Each roller of a mecanum wheel hangs between two of these. The drum has a flat face, 144 mm across, with a 107 mm spigot, 5 mm high at the least, and an M6 thread on a 130 mm circle. Looking at that face, the roller's middle lies 30° clockwise of the thread, 87 mm from the wheel's axis and 37 mm below the face. Its shaft is square to that radius and rises at 45°, counter-clockwise. The lug's bearing face is 52.35 mm along the shaft from the middle; the shaft's 8 mm end reaches 5.55 mm further. Stay within 105 mm of the axis and 19 mm above the face. The shaft presses toward the axis with 1.65 kN, and along itself with 0.76 kN, 1.52 kN at peak. A year's wheels take 1,800.

A finger that leans two ways on a curved foot would need several angled set-ups if milled, and 1,800 a year pay for a wax die. So the lug is investment-cast in steel, then faced, drilled and countersunk, and its shaft socket is reamed.

The foot is 30 mm wide and 16 mm thick. Its hollow side fits the spigot, which takes the 1.65 kN and keeps the lug from turning round its single M6 countersunk screw. The bare seat grips the drum against the push along the shaft. At 14 Nm the screw clamps with about 12 kN.

The finger is 16 mm wide and 10 mm thick, and flares into the foot on a 30 mm radius. Its tip slopes back by 17°, and so stays inside the wheel's circle. The socket is blind, reamed to 8.02 mm, so no fastener is needed at the tip. About 4.75 mm of shaft bears in it: 1,650 / (8 × 4.75) = 43 MPa. The finger keeps its full 16 mm up to the mouth, where it stands 2.8 mm out past the foot's flank. Trimmed to the foot's 30 mm width, it would have only 0.2 mm of steel beside the socket's chamfered mouth, on the side away from the 1.65 kN: too thin to cast and ream. At full width it has (16 − 8.62) / 2 = 3.7 mm there.

The part in build123d (millimetres):

```python
"""Right-hand lug."""

import math
from build123d import *

WHEEL_D = 212
CLEARANCE = {3: 3.4, 4: 4.5, 5: 5.5, 6: 6.6, 8: 9, 10: 11}
SUNK_HEAD = 2.24  # ISO 10642 head, in thread diameters
ROLLER_ANGLE = 45
ROLLER_CIRCLE = 174
TREAD_L = 102
RACE_T, RACE_PLAY, END_PLAY = 1, 0.1, 0.25  # the roller's play between its races, and theirs between the cast lugs, at each end
DRUM_FACE = 37
SPIGOT_D = 107
LUG_CIRCLE, LUG_TURN, LUG_W, LUG_T, LUG_TOP_D, LUG_BLEND, LUG_EDGE = 130, 30, 30, 16, 148, 2, 2
FINGER_W, FINGER_T, FINGER_L, FINGER_LEAN, FINGER_EDGE, FINGER_NECK, FINGER_FLARE = 16, 10, 32, 18, 3, 12, 30
FINGER_BEVEL = 17  # the tip falls back with the wheel's circle, and stays 3.7 inside the treads
FINGER_FACE = TREAD_L / 2 + RACE_PLAY + RACE_T + END_PLAY
SOCKET_D, SOCKET_DRILL, SOCKET_DEPTH = 8.02, 7.8, 5.8  # reamed for the roller shaft


def polar(radius, angle):
    return radius * math.cos(math.radians(angle)), radius * math.sin(math.radians(angle))


def half_section(outside, inside=None):
    inside = inside or [(0, outside[0][1]), (0, outside[-1][1])]
    with BuildSketch(Plane.XZ) as section:
        with BuildLine():
            Polyline([(d / 2, z) for d, z in [*outside, *reversed(inside)]], close=True)
        make_face()
    return section.sketch


def hole(d, depth, mouth=0, pilot=None):
    """A hole going down from z = 0, with a 90 degree mouth, and a narrower pilot (d, depth) with the drill's point under it."""
    floor = [(0, -pilot[1] - 0.3 * pilot[0]), (pilot[0], -pilot[1]), (pilot[0], -depth)] if pilot else [(0, -depth)]
    top = [(d, (d - mouth) / 2), (mouth, 0)] if mouth else [(d, 0)]
    with BuildPart() as cutter:
        revolve(half_section([*floor, (d, -depth), *top], [(0, 0)]), Axis.Z)
    return cutter.part


def countersunk(d, depth):
    return hole(CLEARANCE[d], depth, SUNK_HEAD * d)


def under(x, y, z):
    return Location((x, y, z), (180, 0, 0))


def lug_planes(hand):
    """A lug's origin is the mouth of its shaft socket, with x out of the wheel and z along the wheel's axis.
    Gives the socket's plane, x along the finger, and that of the drum's face, x toward the screw."""
    along = Vector(0, *polar(1, 90 - hand * ROLLER_ANGLE))
    finger = Vector(1, 0, 0).rotate(Axis((0, 0, 0), along), hand * FINGER_LEAN)
    centre = Vector(-ROLLER_CIRCLE / 2, 0, DRUM_FACE) - along * FINGER_FACE
    return Plane((0, 0, 0), finger, along), Plane(centre, (*polar(1, hand * LUG_TURN), 0), (0, 0, 1))


def make_lug_casting():
    socket, seat = lug_planes(1)
    half, spread = FINGER_W / 2, FINGER_FLARE - math.sqrt(FINGER_FLARE ** 2 - (FINGER_L - FINGER_NECK) ** 2)
    with BuildPart() as finger:
        with BuildSketch(socket):
            with BuildLine():
                RadiusArc((-FINGER_L, -half - spread), (-FINGER_NECK, -half), FINGER_FLARE)
                Line((-FINGER_NECK, -half), (0, -half))
                ThreePointArc((0, -half), (half, 0), (0, half))
                Polyline((0, half), (-FINGER_L, half), (-FINGER_L, -half - spread))
            make_face()
        lean, rise = polar(1, 90 + FINGER_BEVEL)
        extrude(amount=(FINGER_T + spread) / rise, dir=socket.x_dir * lean + socket.z_dir * rise)
        with BuildSketch(Plane(socket.origin, socket.x_dir, -socket.y_dir)):
            with BuildLine():
                Polyline((-FINGER_L, FINGER_T + spread), (-FINGER_L, 0), (FINGER_W, 0), (FINGER_W, FINGER_T), (-FINGER_NECK, FINGER_T))
                RadiusArc((-FINGER_NECK, FINGER_T), (-FINGER_L, FINGER_T + spread), FINGER_FLARE)
            make_face()
        extrude(amount=LUG_W, both=True, mode=Mode.INTERSECT)
        middles = {edge: socket.to_local_coords(edge @ 0.5) for edge in finger.edges()}
        fillet([edge for edge, at in middles.items() if at.Z > FINGER_T - 0.1 and at.X > 1 - FINGER_L and (abs(at.Y) > 1 or at.X > 0)], FINGER_EDGE)
        with BuildSketch(seat.offset(-LUG_T)):
            Rectangle(WHEEL_D, 2 * LUG_W, align=(Align.MIN, Align.CENTER))  # wider than the foot, so that the finger keeps its full width round the socket
            Circle(LUG_TOP_D / 2, mode=Mode.SUBTRACT)
        extrude(amount=2 * LUG_T, mode=Mode.INTERSECT)
    with BuildPart() as lug:
        with BuildSketch(seat):
            Circle(LUG_TOP_D / 2)
            Circle(SPIGOT_D / 2, mode=Mode.SUBTRACT)
            Rectangle(LUG_TOP_D, LUG_W, align=(Align.MIN, Align.CENTER), mode=Mode.INTERSECT)
        extrude(amount=LUG_T)
        add(finger.part)
        middles = {edge: seat.to_local_coords(edge @ 0.5) for edge in lug.edges()}
        fillet([edge for edge, at in middles.items() if abs(math.hypot(at.X, at.Y) - LUG_TOP_D / 2) < 0.02 and 0.1 < at.Z < LUG_T - 0.1 and abs(at.Y) < LUG_W / 2 - 0.1], LUG_BLEND)
        middles = {edge: seat.to_local_coords(edge @ 0.5) for edge in lug.edges()}
        fillet([edge for edge, at in middles.items() if at.Z > LUG_T - 0.1 and (abs(at.Y) > LUG_W / 2 - 0.1 or at.X < SPIGOT_D / 2 + 0.1)], LUG_EDGE)
    return lug.part


hand = 1

socket, seat = lug_planes(1)
with BuildPart() as lug:
    add(make_lug_casting())
    with Locations(seat.location * Pos(LUG_CIRCLE / 2, 0, LUG_T)):
        add(countersunk(6, LUG_T), mode=Mode.SUBTRACT)
    with Locations(socket.location * under(0, 0, 0)):
        add(hole(SOCKET_D, SOCKET_DEPTH - 0.5, SOCKET_D + 0.6, (SOCKET_DRILL, SOCKET_DEPTH)), mode=Mode.SUBTRACT)
    if hand < 0:
        mirror(about=Plane.XZ, mode=Mode.REPLACE)

result = lug.part
```
